Design the inlet-side cover of a centrifugal fan wheel. It joins the lower edges of ten blades and turns the air from axial to radial.

Datums are the wheel's axis and the plane of the blades' lower edges. The blades run from 97 to 149 mm radius, and the wheel is 305 mm across. A fixed inlet cone, 79.5 mm in outside radius, comes up from below and ends 11 mm short of the blade plane. The cover must surround the cone's end by 5 mm with a running gap of 3 mm. The fan housing's floor is 50 mm below the blade plane.

Speed is 3,450 rpm. The air is filtered but carries traces of oil. The wheel is balanced after it is joined up. 400 a year.

Everything about this piece is round, so I spin it from 1.5 mm DC01, a soft steel that takes the shape over a simple former. At 400 a year that avoids press tools.

It is a flat ring, 305 mm outside, with a neck turned down at the eye. The neck's inside radius is 82.5 mm, which gives the 3 mm gap round the cone. It is 16 mm deep, so it reaches 5 mm past the cone's end.

The bend has an 11.5 mm radius on the air side to lead the flow round the corner. The flat begins at 94 mm radius, so the blades, which start at 97, are welded to flat metal along their whole length.

Tip speed is 55 m/s. From its own mass the hoop stress is at most density times speed squared, 7,850 x 55² = 24 MPa, which is low for this steel. Zinc plating covers the finished wheel.

CAD program (FreeCAD, mm):

```python
"""Fan shroud. The wheel is welded on a stepped arbor through the hub's bore and this eye, which then runs true within 0.5."""

import math

import FreeCAD as App
import Part
from FreeCAD import Vector

SPUN_T = 1.5
WHEEL_D, WHEEL_EYE_R, SHROUD_BEND, SHROUD_H = 305, 82.5, 10, 16

bend_outer = SHROUD_BEND + SPUN_T
bend_x, bend_z = WHEEL_EYE_R + bend_outer, -bend_outer


def bend_point(radius, angle):
    """The point at this angle on an arc around the bend's centre."""
    a = math.radians(angle)
    return Vector(bend_x + radius * math.cos(a), 0, bend_z + radius * math.sin(a))


rim_top = Vector(WHEEL_D / 2, 0, 0)
rim_bottom = Vector(WHEEL_D / 2, 0, -SPUN_T)
eye_inner = Vector(WHEEL_EYE_R, 0, -SHROUD_H)
eye_outer = Vector(WHEEL_EYE_R + SPUN_T, 0, -SHROUD_H)

outer = [bend_point(bend_outer, angle) for angle in (90, 135, 180)]
inner = [bend_point(SHROUD_BEND, angle) for angle in (180, 135, 90)]

section = Part.Wire([
    Part.makeLine(rim_top, outer[0]),
    Part.Arc(*outer).toShape(),
    Part.makeLine(outer[2], eye_inner),
    Part.makeLine(eye_inner, eye_outer),
    Part.makeLine(eye_outer, inner[0]),
    Part.Arc(*inner).toShape(),
    Part.makeLine(inner[2], rim_bottom),
    Part.makeLine(rim_bottom, rim_top),
])

shroud = Part.Face(section).revolve(Vector(0, 0, 0), Vector(0, 0, 1), 360)

result = shroud
Part.show(result)
```
